At a spraying drone's front, one piece joins two side beams, carries two folding arms and houses the flight board. In mm outward from the aircraft's middle, across, and up from the beams' underside: beams with 24 x 64 bores end at (300, ±195); 16 mm arm pins stand at (330, ±232), height 119, leaning 1.5° forward, in forks 54.2 wide; M8 keepers for the arms' latches at (402, ±184), height 107; M6 leg screws enter below at (266, ±195), (288, ±195), (326, ±160), (350, ±166); M6 beam screws enter below at (238, ±195); M6 load-cell bolts enter above at (266, ±195), (288, ±195); M4 lid screws land at (326, ±105), (385, ±105), height 68.7; M4 nose pillars at (310, ±199), height 148; M3 board buffers at (318, ±55), (378, ±55), height 17; M5 lidar-bracket screws in front at y ±24, heights 16 and 50; M4 flowmeter screws below at (348, ±32); M4 conduit-clip screws above at (370, ±218), height 102; 20 mm grommet holes for leads in the floor at (381, ±141). Open, the arms point 55° off the aircraft's length and rest against the frame 22 beyond their pins. Each rotor lifts 620 N, 867 from its pin, amid spray and hosing; 3,000 yearly.

Each pin passes 620 x 0.867 = 538 N m into the frame. Two 20 mm long bushes with centres 32 mm apart then carry 16.8 kN each, or 52 MPa on the pin. That calls for a solid lug 40 mm across and 52 mm high. Pressure die casting would leave pores in such a mass, so the frame is poured in A356 in a steel die, with a riser on each lug, and hardened to T6.

Two ribs about 7 mm thick run from each lug into the tray, and slope down to its 3.5 mm floor before the middle. Cross walls close off the board's compartment from the open corners. Between the corners the rim drops to 66.7 mm, to leave room for a gasket under the lid.

Each open corner has three 5 mm drains. The one in the floor isn't enough, as the ribs shut it off from the bays between them and the back wall. Water would stand there about 11 mm deep, then spill through the harness's way into the beam. So two more are drilled from behind with a long drill, through the back wall and the first rib, 138 and 174 mm from the middle: one on each side of the leg screw's boss, which parts the bay between the ribs. They lie 6.5 mm above the beams' underside, where the drill clears the floor and leaves only 0.5 mm of water.

The spigots fill the beams' bores with 0.3 mm for glue, and are hollow for the harness. They and the lugs' pads are cast with 1 mm of stock and milled. Each lug is reamed straight through, so its bushes line up.

The part in build123d (millimetres):

```python
"""Front frame."""

import math
from build123d import *

FRAME_Z = 547
BEAM_Y, BEAM_END, BEAM_W, BEAM_H, BEAM_WALL = 195, 300, 30, 70, 3
SPIGOT_PLAY, SPIGOT_TIP, SPIGOT_X, SPIGOT_FLANGE = 0.3, 226, (238, 266, 288), 10  # the play is the glue's
SPIGOT_HALF = (BEAM_W / 2 - BEAM_WALL - SPIGOT_PLAY, BEAM_H / 2 - BEAM_WALL - SPIGOT_PLAY)
FRAME_WALL, FRAME_RIM, FRAME_SIDE = 3.5, BEAM_H - BEAM_WALL - SPIGOT_PLAY, BEAM_Y + BEAM_W / 2
SHELF_SCREWS = [(x, z) for x in (250, 277) for z in (-27, 27)]  # about the beam's middle, into the rear spigots' flanges; at the front the glue goes in through these holes
LOOM_HALF, LOOM_Z, LOOM_END = 7.5, (15, 34), 345  # the harness runs inside the beams, and its lugs and plugs pass this way
LEG_BOLTS = [(326, 160), (350, 166)]
DECK_BOLTS = [(x, y) for x in (326, 385) for y in (-105, 105)]
WING_BOLT, WING_SEAT = (310, 199), 148  # under each wing's tip, beside its antenna
COVER_BOLTS = [(x, y) for x in (404, 448) for y in (-122, 122)]
FOAM_GAP = 2
LID_SEAT = FRAME_RIM + FOAM_GAP
SOCKET_X, SOCKET_BOLT_Y, SOCKET_SEAT, SOCKET_CUSHION = 358, 58, 48, 2
POWER_BOARD_X, POWER_BOARD_SEAT, FLIGHT_BOARD_X, DAMPER_SEAT = 436, 12, 348, 17
METER_BOLT, BRACKET_BOLTS = (348, 32), [(y, z) for y in (-24, 24) for z in (16, 50)]
FRONT_OUTLET = (381, 141)
REAR_OUTLET = (426, 130)
DRAINS = {True: (354, 138), False: (378, 165)}  # of the open corners of the front and the rear tray
BAY_DRAINS = (138, 174)  # y of the front tray's drains from behind, on either side of a leg screw's boss
PIN_X = 330
PIN_Y = 232
PIN_OFFSET = 35
FRONT_HEADING, REAR_HEADING = 55, 51.5  # from the aircraft's length
FRONT_ARM_Z, REAR_ARM_Z = 666, 588
FRONT_TILT = 1.5  # lifts the front motor over the rear arm as it folds
LUG_D = 40
LUG_HALF = 26
BUSH_D = 18
LUG_PAD, SPOT_FACE, FRAME_STOCK = 27, 30, 1  # the bushes' flanges lie on machined pads
STOP_X = 22
LATCH_HALF = 9
KEEPER = (2, -51)
KEEPER_THROW = 0.6
CONDUIT_AT = (-6.5, 2)
CLIP_X = 11.5
CLIP_SEAT = -15.5
SHUT_OFF = 3.2  # the lean of the faces on which a mould's halves shut
PITCH = {2.5: 0.45, 3: 0.5, 4: 0.7, 5: 0.8, 6: 1, 8: 1.25, 10: 1.5, 12: 1.75}
UP, DOWN, SIDES = (0, 0, 1), (0, 0, -1), (1, -1)
FLIP, HALF_TURN = Rot(180, 0, 0), Rot(0, 0, 180)
ALONG_X = Plane.YZ  # sketches in y and z, heights along x
ALONG_Y = Plane.ZX  # sketches in z and x, heights along y


def tan(degrees):
    return math.tan(math.radians(degrees))


def rect(x0, x1, y0, y1, r=0):
    return [(x0, y0, r), (x1, y0, r), (x1, y1, r), (x0, y1, r)]


def mirrored(half):
    """A whole outline from its half on the +y side."""
    return half + [(p[0], -p[1], *p[2:]) for p in reversed(half) if p[1]]


def outline(points, z=0, inset=0):
    """The closed wire through (x, y) or (x, y, corner radius), moved inward by inset."""
    at = [Vector(p[0], p[1], z) for p in points]
    turn = math.copysign(1, sum(a.cross(b).Z for a, b in zip(at, at[1:] + at[:1])))
    corners = []
    for k, p in enumerate(at):
        a, b = (p - at[k - 1]).normalized(), (at[(k + 1) % len(at)] - p).normalized()
        p += Vector(-a.Y - b.Y, a.X + b.X) * (turn * inset / (1 + a.dot(b)))
        if len(points[k]) < 3 or not points[k][2]:
            corners.append([p])
            continue
        r, half = max(points[k][2] - inset * turn * math.copysign(1, a.cross(b).Z), 0.3), math.acos(a.dot(b)) / 2
        corners.append([p - a * (r * math.tan(half)), p + (b - a).normalized() * (r / math.cos(half) - r), p + b * (r * math.tan(half))])
    edges = []
    for corner, following in zip(corners, corners[1:] + corners[:1]):
        if len(corner) == 3:
            edges.append(Edge.make_three_point_arc(*corner))
        if (following[0] - corner[-1]).length > 1e-5:
            edges.append(Edge.make_line(corner[-1], following[0]))
    return Wire(edges)


def slab(points, z0, z1, draft=0, inset=0, at=Plane.XY, past=0):
    """An outline at z0, extruded to z1 and narrowing by draft. past carries it on behind z0."""
    if not draft:
        return at * Solid.extrude(Face(outline(points, z0, inset)), (0, 0, z1 - z0))
    first = outline(points, z0 - math.copysign(past, z1 - z0), inset - past * tan(draft))
    return at * Solid.make_loft([first, outline(points, z1, inset + abs(z1 - z0) * tan(draft))], ruled=True)


def post(x, y, d, z0, z1, draft=0, at=Plane.XY):
    """A round boss or pin of diameter d at z0, narrowing toward z1."""
    foot, height = Plane((x, y, z0), x_dir=(0.6, 0.8, 0), z_dir=(0, 0, z1 - z0)), abs(z1 - z0)
    return at * (Solid.make_cone(d / 2, d / 2 - height * tan(draft), height, foot) if draft else Solid.make_cylinder(d / 2, height, foot))


def half_section(points):
    """The face through (radius, z) that a round piece is revolved from."""
    return Plane.XZ * Face(outline(points))


def cut(*shapes):
    add(list(shapes), mode=Mode.SUBTRACT)


def other_side(shape):
    return shape.mirror(Plane.XZ)


def hole(at, along, d, depth, **more):
    """A drilled hole; depth is that of its full diameter. more: ream, countersink."""
    return dict(at=tuple(Vector(at)), along=tuple(Vector(along).normalized()), d=d, depth=depth, **more)


def tapped(at, along, size, length, **more):
    return hole(at, along, round(size - PITCH[size], 2), length + 3 * PITCH[size], tap=size, tap_depth=length, **more)


def drill(holes):
    """Takes the holes out of the piece that is being built."""
    tools = []
    for h in holes:
        r, depth = h["d"] / 2, h["depth"]
        wide, length = h.get("tap", h.get("ream", h["d"])) / 2, h.get("tap_depth", depth - 0.5)
        mouth = max(h.get("countersink", 0) / 2, wide)
        points = [(0, -1.5), (mouth, -1.5), *([(mouth, 0), (wide, mouth - wide)] if mouth > wide else []), *([(wide, length), (r, length)] if wide > r else []), (r, depth), (0, depth + 0.6 * r)]
        tools.append(Plane(h["at"], z_dir=h["along"]) * Solid.revolve(half_section(points), 360, Axis.Z))
    cut(*tools)


def point(frame, *p):
    return (frame * Pos(*p)).position


def way(frame, *p):
    return point(frame, *p) - frame.position


def hinge(front):
    """The frame of the arm at an end frame's +y corner."""
    z, tilt, heading = (FRONT_ARM_Z, FRONT_TILT, FRONT_HEADING) if front else (REAR_ARM_Z, 0, REAR_HEADING)
    return Pos(PIN_X, PIN_Y, z - FRAME_Z) * Rot(0, tilt, 0) * Rot(0, 0, heading) * Pos(0, -PIN_OFFSET, 0)


def both_sides(holes):
    flip = lambda v: (v[0], -v[1], v[2])
    return holes + [h | {"at": flip(h["at"]), "along": flip(h["along"])} for h in holes]


LEDGE_TOP, KEEPER_BOLT, LEDGE_BACK = -LATCH_HALF - 1, (KEEPER[0], KEEPER[1] - KEEPER_THROW), -10
FRONT_TRAY, REAR_TRAY, REAR_SIDE = (301, 404), (332, 490), 149
RIBS = ((316, 322.5), (334, 341))
CROSS_WALL = {True: ((117, 123), (344, 386), 44), False: ((146, 153), (344, 386), 10)}


def tray_plan(front):
    corner = lambda x, y, r: (*tuple(point(hinge(front), x, y, LEDGE_TOP))[:2], r)
    lean = (LUG_HALF - LEDGE_TOP) * tan(1)  # the stop face meets the arm at the height of the ledge
    x0, x1 = FRONT_TRAY if front else REAR_TRAY
    inner = [(x0, FRAME_SIDE, 2)] if front else [(x0, 146, 4), (FRONT_TRAY[0], 146, 6), (FRONT_TRAY[0], FRAME_SIDE, 2)]
    outer = [(x1, 146, 12)] if front else [(398, REAR_SIDE, 3), (x1 - 8, REAR_SIDE, 5), (x1, REAR_SIDE - 8, 5)]
    stop = [corner(STOP_X + lean, 7, 8), corner(STOP_X + lean, -31, 4), corner(LEDGE_BACK, -33, 3), corner(LEDGE_BACK, -60, 6)]
    return mirrored(inner + [(352.5, FRAME_SIDE, 2)] + stop + outer)


def lug_face(front):
    """How far the lug's cast faces are from its middle. They are level, and stay under the pads, which lean with the pin."""
    return LUG_HALF - (0.7 if front else 0.3)


def tray_top(front):
    return hinge(front).position.Z + lug_face(front)


def hinge_lug(front, past):
    """Solid, and fed by a riser of its own. It widens along the arm's stop, and fillets lead it into the wall behind it and the wall under it."""
    r, half, wall, pin = LUG_D / 2, lug_face(front), FRAME_SIDE - PIN_Y - 1.1, Pos(point(hinge(front), 0, PIN_OFFSET, 0))
    root, top, flare = wall - 1.4, half + past, 6 if front else 7
    along_stop = lambda x, y, *radius: (*tuple(point(Rot(0, 0, FRONT_HEADING if front else REAR_HEADING), x, y - PIN_OFFSET, 0))[:2], *radius)
    tip = along_stop(r, PIN_OFFSET + r * tan((90 - (FRONT_HEADING if front else REAR_HEADING)) / 2), r - 0.5)
    plan = [(-r - flare - 0.5, root), (r + 3.5, root), along_stop(r, 3), tip, (-r, r, r - 0.5), (-r, wall, flare), (-r - flare - 0.5, wall)]
    side = [(root - 1, -half - 5), (wall - 0.1, -half - 5), (wall - 0.1, -half, 4), (r + 2, -half), (r + 2, top), (root - 1, top)]
    return pin * (slab(plan, 0, -half - 6, 1, past=half + 4) & slab(side, -40, 40, at=ALONG_X))


def lug_ends(front):
    """The middle of the +y lug's two machined faces, with z pointing out."""
    return [hinge(front) * Pos(0, PIN_OFFSET, 0) * turn * Pos(0, 0, LUG_HALF) for turn in (Location(), FLIP)]


def lug_pads(front):
    return [post(0, 0, LUG_PAD, FRAME_STOCK, -2, -15, at=Plane(end)) for end in lug_ends(front)]


SPIGOT_LEAD = 2.8  # in 10


def spigot(past):
    """As cast, with stock. It fills the beam's bore, has a lead-in on all four sides, and ends in a shoulder for the beam."""
    (half, high), tip = (size + FRAME_STOCK for size in SPIGOT_HALF), SPIGOT_TIP
    bottom, top = BEAM_H / 2 - high, BEAM_H / 2 + high
    plan = Pos(0, BEAM_Y) * slab(mirrored([(tip, half - 1.8), (tip + 9, half + 0.6), (BEAM_END, half + 0.6)]), top, bottom, 0.5, past=past)
    roof = [(top + past, BEAM_END + 1), (top + past, tip - 1)] if past else [(top, BEAM_END + 1), (top, tip + 9), (top - SPIGOT_LEAD, tip - 1)]
    side = slab([*roof, (bottom + SPIGOT_LEAD, tip - 1), (bottom, tip + 9), (bottom, BEAM_END + 1)], 150, 250, at=ALONG_Y)
    return [plan & side, slab(rect(BEAM_END - FRAME_STOCK - 0.6, 304.3, FRAME_SIDE - BEAM_W, FRAME_SIDE - 1.5), FRAME_RIM, 0.5, 0.5, past=past)]


def spigot_milling():
    """What is milled off round the +y spigot."""
    half, high = SPIGOT_HALF
    ring = lambda more: slab(rect(-half - more, half + more, -high - more, high + more), SPIGOT_TIP - 1, BEAM_END, at=ALONG_X)
    return Pos(0, BEAM_Y, BEAM_H / 2) * ring(10).cut(ring(0))


def end_frame_outside(front, past=0):
    """The tray, and on its +y side the hinge lug, the keeper's ledge and the spigot that goes into the beam."""
    plan = [(LEDGE_BACK - 2.5, KEEPER_BOLT[1] - 8), (11, KEEPER_BOLT[1] - 9, 9), (11, -29.5), (LEDGE_BACK - 2.5, -30.5)]
    ledge = slab(plan, LEDGE_TOP, -LUG_HALF, 0.7 + FRONT_TILT * front, at=Plane(hinge(front)))
    return slab(tray_plan(front), tray_top(front), 0, 1, past=past), [hinge_lug(front, past), ledge, *spigot(past)]


def loom_core():
    """The way through the +y spigot, and on through the ribs."""
    half, z = BEAM_W / 2 - BEAM_WALL - FRAME_WALL, BEAM_H - FRAME_RIM + SPIGOT_FLANGE
    bore = slab(rect(BEAM_Y - half, BEAM_Y + half, z - 0.6, BEAM_H - z + 0.6, 3), SPIGOT_TIP, BEAM_END + 0.5, 0.5, at=ALONG_X, past=60)
    return bore.fuse(slab(rect(BEAM_Y - LOOM_HALF - 0.1, BEAM_Y + LOOM_HALF - 0.1, LOOM_Z[0] - 0.4, LOOM_Z[1] + 0.4, 4), BEAM_END - 5, LOOM_END, 0.5, at=ALONG_X))


def end_frame_bosses(front):
    """x, y, height and thread of the bosses on the tray's floor."""
    if front:
        return [(x, y, LID_SEAT, 4) for x, y in DECK_BOLTS] + [(FLIGHT_BOARD_X + x, y, DAMPER_SEAT, 3) for x, y in FLIGHT_BOARD_HOLES]
    return [(x, y, LID_SEAT, 4) for x, y in COVER_BOLTS] + [(SOCKET_X, s * SOCKET_BOLT_Y, SOCKET_SEAT - SOCKET_CUSHION, 5) for s in SIDES] + \
        [(POWER_BOARD_X + x, y, POWER_BOARD_SEAT, 3) for x, y in POWER_BOARD_HOLES]


def end_frame_ribs(front):
    """Two ribs carry the arm's lift from the sides of the +y lug across the tray. The wall behind the lug is thickened, and carries it into the spigot."""
    top, ribs, (wall, _, _), end = tray_top(front), [], CROSS_WALL[front], FRAME_SIDE - 2.5
    if front:
        edges = [[(192, top), (128, FRAME_RIM - 1), (wall[0], FRAME_RIM - 1), (62, 1)], [(192, top), (128, FRAME_RIM - 1), (wall[0], FRAME_RIM - 1), (70, 1)]]
    else:
        edges = [[(148, top), (148, 1)], [(0, top), (0, 1)]]
    upright = lambda plan, z: slab(plan, z, 0, -0.5, inset=z * tan(0.5) / 2)
    for (x0, x1), edge in zip(RIBS, edges):
        ribs.append(upright(rect(x0, x1, -5, FRAME_SIDE), top + 1) & slab([(end, top), *edge, (end, 1)], x0 - 5, x1 + 5, at=ALONG_X))
    inside = BEAM_Y + LOOM_HALF + 1.5
    ribs.append(slab(rect(303, 355, inside, FRAME_SIDE), top, 1, -0.5))
    if not front:
        ribs.append(slab(rect(303, RIBS[0][0] + 2, BEAM_Y - LOOM_HALF - 4, FRAME_SIDE), top, 1, -0.5))
    ribs.append(slab(rect(300 if front else RIBS[1][0] + 2, 403 if front else 399, *wall), FRAME_RIM, 1, -0.5, inset=0.7))
    clip = point(hinge(front), CLIP_X, CONDUIT_AT[0], CLIP_SEAT)
    boss = Pos(clip.X, clip.Y) * Rot(0, 0, FRONT_HEADING if front else REAR_HEADING) * slab([(-4, -4, 3.9), (12, -4), (12, 12), (-4, 12)], clip.Z + 1, 1, -0.5)
    ribs.append(boss.split(Plane(hinge(front)).offset(CLIP_SEAT), keep=Keep.BOTTOM))
    if front:
        ribs.append(slab(rect(FRONT_TRAY[1] - 16, FRONT_TRAY[1], BRACKET_BOLTS[-1][0] - 4.5, BRACKET_BOLTS[-1][0] + 4.5, 3), BRACKET_BOLTS[-1][1] + 7, 1, -0.5))
        ribs.append(Pos(*DECK_BOLTS[1]) * slab(rect(-9, 11, -3.6, 3.6), 58, 1, -0.5))
    else:
        ribs.append(slab(rect(327, RIBS[1][0] + 2, 140, 149.6), top, 1, -0.5))
    return [rib & slab(tray_plan(front), top, 0, 1, inset=1) for rib in ribs]


def lead_notch(front, top):
    """As (z, x): a wedge, so that the lid presses the seal into it."""
    _, (x0, x1), floor = CROSS_WALL[front]
    lean = (top - floor) * tan(2)
    return [(top, x0 + 1 - lean), (floor, x0 + 1, 4), (floor, x1 - 1, 4), (top, x1 - 1 + lean)]


def low_corner(front):
    """The +y corner is low where the latch and the conduit pass. The die's halves shut along its steps."""
    plan = [(-22, -60.5, 2), (-14.5, -60.5), (-4.5, -73), (40, -73), (40, 14), (9, 14, 8), (-1, 1.5, 4), (-15, 1.5, 3), (-22, -7, 3)]
    return slab(plan, LEDGE_TOP, 45, -SHUT_OFF - FRONT_TILT * front, at=Plane(hinge(front)))


def low_middle():
    """Between its corners the front tray is no higher than the beams."""
    return slab(rect(280, 450, -128, 128), FRAME_RIM, tray_top(True) + 5, -12)


def low_back(start=BEAM_END + 0.3):
    """Behind its lugs the front tray steps down to the spigots. The die's halves shut along this step, which leans for it."""
    return slab(rect(start, 303.5, -290, 290), FRAME_RIM, tray_top(True) + 5, -SHUT_OFF)


def end_frame_casting(front):
    tray, fittings = end_frame_outside(front)
    arm, top, wall = hinge(front), tray_top(front), CROSS_WALL[front][0]
    with BuildPart() as frame:
        add(tray)
        cut(slab(tray_plan(front), top, FRAME_WALL, 1, inset=FRAME_WALL, past=1))
        if front:
            cut(low_middle(), slab(rect(280, 309, -205.5, 205.5), FRAME_RIM, top + 1, -1))
        (x, y), free = LEG_BOLTS
        feet = [Pos(x, y) * slab(mirrored([(-8, 3.5), (-6, 3.5), (-3.5, 6), (2.5, 6), (5, 3), (9, 3)]), 1, 14, 2), post(*free, 14, 1, 14, 2)]
        parts = [*fittings, *lug_pads(front), *end_frame_ribs(front), *feet] + [post(*METER_BOLT, 10, 1, 15, 2)] * front
        add([*parts, *map(other_side, parts)])
        if front:
            cut(low_back())
            seat = Pos(*WING_BOLT) * slab([(-4, -4, 3.9), (7, -4), (7, 7), (-4, 7)], WING_SEAT, 1, -0.5)
            add([seat, other_side(seat)])
        cut(low_corner(front), other_side(low_corner(front)))
        add([post(x, y, max(2 * size, 7), height, 1, -0.6) for x, y, height, size in end_frame_bosses(front)])
        pin = point(arm, 0, PIN_OFFSET, 0)
        cores = [post(pin.X, pin.Y, BUSH_D - 3, top + 4, pin.Z - LUG_HALF - 3, 1.5), loom_core(), slab(lead_notch(front, FRAME_RIM + 1), wall[0] - 1, wall[1] + 1, at=ALONG_Y), slab(rect(-7, 7, -43.5, -35, 2), LEDGE_TOP + 1, 4.5 - LUG_HALF, 3, at=Plane(arm))]
        cut(*cores, *map(other_side, cores))
    return frame.part


def front_wall():
    """On the outside of the front tray's long wall, at its foot: z points out, and x up."""
    return Pos(FRONT_TRAY[1] - tray_top(True) * tan(1), 0, 0) * Rot(0, 91, 0) * HALF_TURN


def drain_holes(front):
    """One goes through each open corner's floor. At the front, two more go through the back wall and the first rib, just above the floor, and empty the bays that the ribs shut off."""
    behind = [hole((FRONT_TRAY[0], y, FRAME_WALL + 3), (1, 0, 0), 5, RIBS[0][1] + 3 - FRONT_TRAY[0]) for y in BAY_DRAINS]
    return both_sides([hole((*DRAINS[front], 0), UP, 5, 5)] + behind * front)


def end_frame_holes(front):
    arm, bottom = hinge(front), BEAM_H - FRAME_RIM
    holes = [hole(point(arm, 0, PIN_OFFSET, LUG_HALF), way(arm, *DOWN), BUSH_D - 0.25, 2 * LUG_HALF + 2, ream=BUSH_D, countersink=BUSH_D + 1),
             hole(point(arm, 0, PIN_OFFSET, -LUG_HALF), way(arm, *UP), BUSH_D - 0.25, 2, countersink=BUSH_D + 1),
             tapped(point(arm, *KEEPER_BOLT, LEDGE_TOP), way(arm, *DOWN), 8, 19), tapped(point(arm, CLIP_X, CONDUIT_AT[0], CLIP_SEAT), way(arm, *DOWN), 4, 10),
             *(tapped((x, BEAM_Y, bottom), UP, 6, SPIGOT_FLANGE + 2.5) for x in SPIGOT_X), *(tapped((x, BEAM_Y, FRAME_RIM), DOWN, 6, SPIGOT_FLANGE + 2.5) for x in SPIGOT_X[1:]),
             *(tapped((x, y, 0), UP, 6, 16.5) for x, y in LEG_BOLTS),
             hole((*(FRONT_OUTLET if front else REAR_OUTLET), 0), UP, GROMMETS["Front grommet" if front else "Rear grommet"][0], 5)]
    if front:
        holes += [tapped((*METER_BOLT, 0), UP, 4, 9), tapped((*WING_BOLT, WING_SEAT), DOWN, 4, 10), *(tapped(point(front_wall(), z, y, 0), way(front_wall(), *DOWN), 5, 9) for y, z in BRACKET_BOLTS if y < 0)]
    else:
        holes += [tapped((x, BEAM_Y - SPIGOT_HALF[0], BEAM_H / 2 + z), (0, 1, 0), 4, 11) for x, z in SHELF_SCREWS]
    return both_sides(holes) + [tapped((x, y, height), DOWN, size, 2 * size + 2 if height > 20 else 7) for x, y, height, size in end_frame_bosses(front)]


FLIGHT_BOARD_HOLES, POWER_BOARD_HOLES = ([(a * x, b * y) for a in SIDES for b in SIDES] for x, y in ((30, 55), (37, 58)))
GROMMETS = {"Beam grommet": (10, 3.2, BEAM_WALL), "Front grommet": (20, 12, FRAME_WALL), "Rear grommet": (12.5, 4, FRAME_WALL)}  # hole, bore, wall
front = True

with BuildPart() as frame:
    add(end_frame_casting(front))
    stock = [spigot_milling(), *(post(0, 0, SPOT_FACE, 0, 2, at=Plane(end)) for end in lug_ends(front))]
    cut(*stock, *map(other_side, stock))
    drill(drain_holes(front) + end_frame_holes(front))

result = frame.part
```
